The tank of an oil-filled distribution transformer is an upright oval shell. It needs a bottom that closes it and passes its weight to two feet.

- Shell: 3 mm steel wall, 771 × 285 mm outside, with round ends of 142.5 mm radius. It stands on the bottom's upper face, with an oil-tight joint run round its outside.
- Feet: two steel flats, 60 mm wide, cross under the tank 232 mm either side of its middle.
- The platform bolts stand 204 mm from the long centre plane. Stay within 180 mm of that plane, to leave room for a spanner.
- Two 16 mm locating pins stand inside, 170 mm either side of the middle and 75 mm behind the centre plane.
- Pressure: 27 kPa of gas plus 5.4 kPa of oil head.
- Filled weight: up to 3,400 N.
- Outdoors, −25 to +40 °C, with no leak in service.
- 1,500 a year.

This plate has to hold oil under pressure and leave a ledge for the shell's weld. I shear it from 3 mm S235, which welds readily to shell and feet.

Pressure sets the thickness. Between the walls the plate spans 279 mm. With its edges held by the weld it sees 0.0324 × 279²/(2 × 3²) = 140 MPa. If the wall gave the edges no hold at all, the middle would reach 0.75 × 0.0324 × 279²/3² = 210 MPa, still below the yield of 235. A 2 mm plate would reach 315 MPa even with held edges.

The outline is an octagon, 798 × 312 mm. Its eight straight edges follow the oval and leave at least 13.5 mm outside the wall for the weld. They also stay well clear of the platform bolts. There is no hole in the plate, so nothing in it needs a seal. The outer edges are broken by 0.5 mm, for hands and for the paint, which goes on after welding.

The part in build123d (millimetres):

```python
"""Floor."""

from math import radians, tan
from build123d import *

END_X = 243
FLOOR_R, FLOOR_T = 156, 3
EDGE_BREAK = 0.5


def outline(*corners, plane=Plane.XY):
    """A closed outline of corners (u, v) or (u, v, radius)."""
    with BuildSketch(plane) as sketch:
        with BuildLine():
            Polyline(*[c[:2] for c in corners], close=True)
        make_face()
        for u, v, radius in (c for c in corners if len(c) == 3):
            fillet(sketch.vertices().sort_by_distance((u, v, 0))[0], radius)
    return sketch.sketch


def octagon(r):
    """A sheared plate that stands r beyond the centres of the round ends."""
    c = r * tan(radians(22.5))
    half = [(END_X + c, -r), (END_X + r, -c), (END_X + r, c), (END_X + c, r)]
    return outline(*half, *[(-x, -y) for x, y in half])


with BuildPart() as part:
    extrude(octagon(FLOOR_R), FLOOR_T)
    chamfer(part.edges().filter_by(Plane.XY), EDGE_BREAK)

result = part.part
```
